The short-circuit trip of a breaker pole needs a winding in series with the load: 63 A without pause, 3 kA in a fault. It should pull a plunger in at between 5 and 10 times rated current.

The winding surrounds a plastic tube of 8 mm outside diameter. Measured along the tube's axis from the back of the fixed contact, the load tongue's face is at 11.45 mm. Both are upright copper strips, 12 mm wide, and the winding connects one to the other. The fixed contact runs from above the axis to well below it. The tongue comes up from below and ends 6.9 mm under the axis.

The shell's walls stand 15 mm apart, centred on the axis, and a steel yoke passes 7.8 mm above it. Four go into each switch, so 120,000 a year.

With 63 A in series, a few turns of thick wire are enough: 2.5 turns give 790 ampere-turns at 5 times rated current and 1575 at 10 times. I estimate a trip at 6 to 7.5 times, to be tested.

The coil is wound from 3.0 mm copper wire on a wire-forming machine.

- **Wire:** 63 A / 7.07 mm² = 8.9 A/mm². About 110 mm of wire has 0.27 mΩ and loses 1.07 W.
- **Diameter:** 8.3 mm inside, to slip over the tube, and 14.3 mm outside, which leaves 0.35 mm to each wall.
- **Half turn:** it brings both leads out downward, one on each side of the axis and each flat against its strip.
- **Pitch:** 3.38 mm leaves 0.38 mm between turns, and 0.19 mm for enamel between each straight lead and the turn beside it. Over the wire the coil is 11.45 mm long and just fills the space between the strips. Wire of 3.2 mm has room there for a pitch of only 3.3 mm, at which each straight lead cuts 0.09 mm into the turn beside it. That shorts a turn at each end and leaves only half a turn to pull the plunger.
- **Leads:** 10.5 mm long, so the load lead overlaps its tongue by 3.6 mm for the weld.

The model, in CadQuery:

```python
"""Coil. About its axis, Z; both leads point down, to -Y.

Z = 0 is the middle of the fixed contact's lead, 1.5 mm from the back of that contact; +Z runs to the load tongue.
"""

import math

import cadquery as cq

COIL_R = 5.65
WIRE = 3.0
TURNS = 2.5
COIL_PITCH = 3.38  # keeps each straight lead 0.19 clear of the turn beside it
COIL_LEAD = 10.5

turns = cq.Wire.makeHelix(COIL_PITCH, TURNS * COIL_PITCH, COIL_R)
start = cq.Plane(
    origin=(COIL_R, 0, 0),
    xDir=(1, 0, 0),
    normal=(0, 2 * math.pi * COIL_R, COIL_PITCH),
)
coil = cq.Workplane(start).circle(WIRE / 2).sweep(turns, isFrenet=True)

for end in ((COIL_R, 0, 0), (-COIL_R, 0, TURNS * COIL_PITCH)):
    ball = cq.Workplane("XY", origin=end).sphere(WIRE / 2 - 0.01)
    lead = cq.Workplane("XZ", origin=end).circle(WIRE / 2 - 0.02).extrude(COIL_LEAD)
    coil = coil.union(ball).union(lead)

result = coil
```
